- This pinion is the last step of the drive that tilts a robot's load deck. One per robot, 100 a year.
- It meshes with a spur gear of module 2, 66 teeth and 20 mm face width, at 86 mm centre distance.
- It sits on a reducer shaft with a 22-tooth, module 1 involute spline of 20 degree pressure angle, 24 mm over the teeth. Datum: the shaft's 28 mm shoulder. The spline ends 16.7 mm from it, with an M6 thread in the end.
- The mating gear's face lies from 1 to 21 mm beyond the shoulder.
- A bought end washer, 26 mm across and 4 mm thick, holds the pinion on.
- Peak torque is 420 N·m at the large gear, in both directions, at up to 45 degrees per second there.
- It runs greased in a sealed housing, -32 to 60 °C.

The centre distance leaves 20 teeth for the pinion, enough to avoid undercut at a 20 degree pressure angle. At peak, the tooth force is 420 / 0.066 = 6.4 kN. Over a 20 mm face that gives a root stress near 6,400 / (20 x 2 x 0.32) = 500 MPa, so I choose 16MnCr5, hobbed and case-hardened.

The pinion is 21 mm wide and covers the whole gear face, but the shaft stops at 16.7 mm. I therefore sink the washer into a 27 mm recess, 4 mm deep. Its floor lies 0.3 mm beyond the shaft's end, so the washer clamps the pinion and not the shaft.

The internal spline carries 127 N·m at about 21 MPa on its flanks. Between spline and tooth roots 5.4 mm of steel remains, and 4 mm at the recess.

CAD program (CadQuery, mm):

```python
"""Pitch pinion."""

import math
import cadquery as cq


def polar(radius, angle):
    return (radius * math.cos(math.radians(angle)), radius * math.sin(math.radians(angle)))


PITCH_MODULE = 2
BACKLASH = 0.15
LIFT_TEETH, END_WASHER = 20, 4


def involute(module, teeth, backlash=BACKLASH, addendum=1.0, dedendum=1.25):
    """A 20 degree spur gear or spline, with a tooth on +x."""
    pitch = module * teeth / 2
    base, tip, root = pitch * math.cos(math.radians(20)), pitch + addendum * module, pitch - dedendum * module
    roll = lambda r: math.tan(math.acos(base / r)) - math.acos(base / r)
    half = lambda r: math.degrees((math.pi * module / 2 - backlash) / (2 * pitch) + roll(pitch) - roll(max(r, base)))
    low = max(base, root)
    middle = low + 0.45 * (tip - low)
    profile = cq.Workplane("XY").moveTo(*polar(root, -half(low)))
    for k in range(teeth):
        a = 360 * k / teeth
        if k > 0:
            profile = profile.lineTo(*polar(root, a - half(low)))
        if root < low:
            profile = profile.lineTo(*polar(low, a - half(low)))
        profile = (
            profile.threePointArc(polar(middle, a - half(middle)), polar(tip, a - half(tip)))
            .threePointArc(polar(tip, a), polar(tip, a + half(tip)))
            .threePointArc(polar(middle, a + half(middle)), polar(low, a + half(low)))
        )
        if root < low:
            profile = profile.lineTo(*polar(root, a + half(low)))
    return profile.close()


def spline_bore(teeth, module):
    """The hub's teeth are stubbed, to clear the root fillets that the hob leaves on the shaft."""
    return involute(module, teeth, backlash=0, addendum=1.1, dedendum=0.5)


module, teeth, width, spline, washer = PITCH_MODULE, LIFT_TEETH, 21, 22, 26
tip, recess = module * (teeth + 2), washer + 1

blank = cq.Workplane("XY").circle(tip / 2).extrude(width)
washer_recess = cq.Workplane("XY", origin=(0, 0, width - END_WASHER)).circle(recess / 2).extrude(END_WASHER)

result = (
    involute(module, teeth, addendum=1.05)
    .extrude(width)
    .intersect(blank)
    .cut(spline_bore(spline, module / 2).extrude(width))
    .cut(washer_recess)
)
```
